- Keeps film close to a bag former's tube as it slides down between the two.
- Tube outside: 100 wide, 72 deep, centred on the axis, front corners radius 19, back corners 33. The collar goes on from the lower end, where the front corners are 33.
- A weld on the tube lies just above. Stay 5 or more below it.
- Film: up to 0.12 thick, arriving partly gathered in folds, from above.
- At the back the film's edges turn out between two guides. Leave the middle 52 open.
- A 6 mm plate holds the collar by its back corners, from 24 behind the axis.
- Loads: 100 N of film drag, or 150 N from a hand, down on the front.
- Runs dry, washed often.
- Quantity: 500 a year.

Gathered film needs more room than a single layer, so the gap is 1.5 on the flats, twelve layers of the thickest film. The bore is then 103 × 75 and passes over the tube's lower end.

I use flat bar of stainless 304, 15 high and 4 thick, with fully rounded edges. The radius of 2 at the top leads the film in, so no flared lip has to be formed. Standing on edge, the bar is also stiff against a downward push.

It is bent round form blocks from one end to the other. It follows the front and sides, wraps 65° of each back corner and ends in straight tails of 6. That leaves the middle of the back open for the guides and gives the plate two curved corners to hold.

The front overhangs the plate by more than 60. For 150 N there I estimate 139 MPa against a yield of 205, to be tested.

CAD program (FreeCAD, mm):

```python
"""Collar. Holds the film to the tube. It is round-edged flat bar, so the gap opens to a rounded mouth that leads the film in."""

import math

import FreeCAD as App
import Part
from FreeCAD import Vector

STRAP = 4
WAIST = (100, 36, 36, 19, 33)  # tube outside: width, front and back from the axis, front and back corner radii
COLLAR_HEIGHT = 15
FILM_GAP = 1.5  # set on shims after all welding
COLLAR_WRAP = 65  # of each back corner; the back stays open between the guides
COLLAR_END = 6  # straight


def polar(centre, radius, angle):
    """The point at this distance and angle from the centre, in plan."""
    a = math.radians(angle)
    return centre + Vector(radius * math.cos(a), radius * math.sin(a), 0)


def line(start, end):
    return Part.LineSegment(start, end).toShape()


def arc(start, middle, end):
    return Part.Arc(start, middle, end).toShape()


def collar_line(gap):
    """The collar's course in plan, at this distance from the tube."""
    width, front, back, front_radius, back_radius = WAIST
    corner = Vector(width / 2 - front_radius, front_radius - front, 0)
    wrap = Vector(width / 2 - back_radius, back - back_radius, 0)
    wrap_end = polar(wrap, back_radius + gap, COLLAR_WRAP)

    # from the right-hand end to the front face, then back along the left
    right = [
        polar(wrap_end, COLLAR_END, 90 + COLLAR_WRAP),
        wrap_end,
        polar(wrap, back_radius + gap, COLLAR_WRAP / 2),
        polar(wrap, back_radius + gap, 0),
        polar(corner, front_radius + gap, 0),
        polar(corner, front_radius + gap, -45),
        polar(corner, front_radius + gap, -90),
    ]
    p = right + [Vector(-v.x, v.y, v.z) for v in reversed(right)]
    return Part.Wire([
        line(p[0], p[1]),
        arc(p[1], p[2], p[3]),
        line(p[3], p[4]),
        arc(p[4], p[5], p[6]),
        line(p[6], p[7]),  # face
        arc(p[7], p[8], p[9]),
        line(p[9], p[10]),
        arc(p[10], p[11], p[12]),
        line(p[12], p[13]),
    ])


course = collar_line(FILM_GAP + STRAP / 2).translated(Vector(0, 0, COLLAR_HEIGHT / 2))

# round-edged bar section, square to the course at its start
start = course.Vertexes[0].Point
across = polar(Vector(0, 0, 0), STRAP / 2, COLLAR_WRAP)
flat = Vector(0, 0, (COLLAR_HEIGHT - STRAP) / 2)
crown = Vector(0, 0, COLLAR_HEIGHT / 2)
section = Part.Wire([
    line(start - across - flat, start - across + flat),
    arc(start - across + flat, start + crown, start + across + flat),
    line(start + across + flat, start + across - flat),
    arc(start + across - flat, start - crown, start - across - flat),
])
collar = course.makePipeShell([section], True, False)

result = collar
Part.show(result)
```
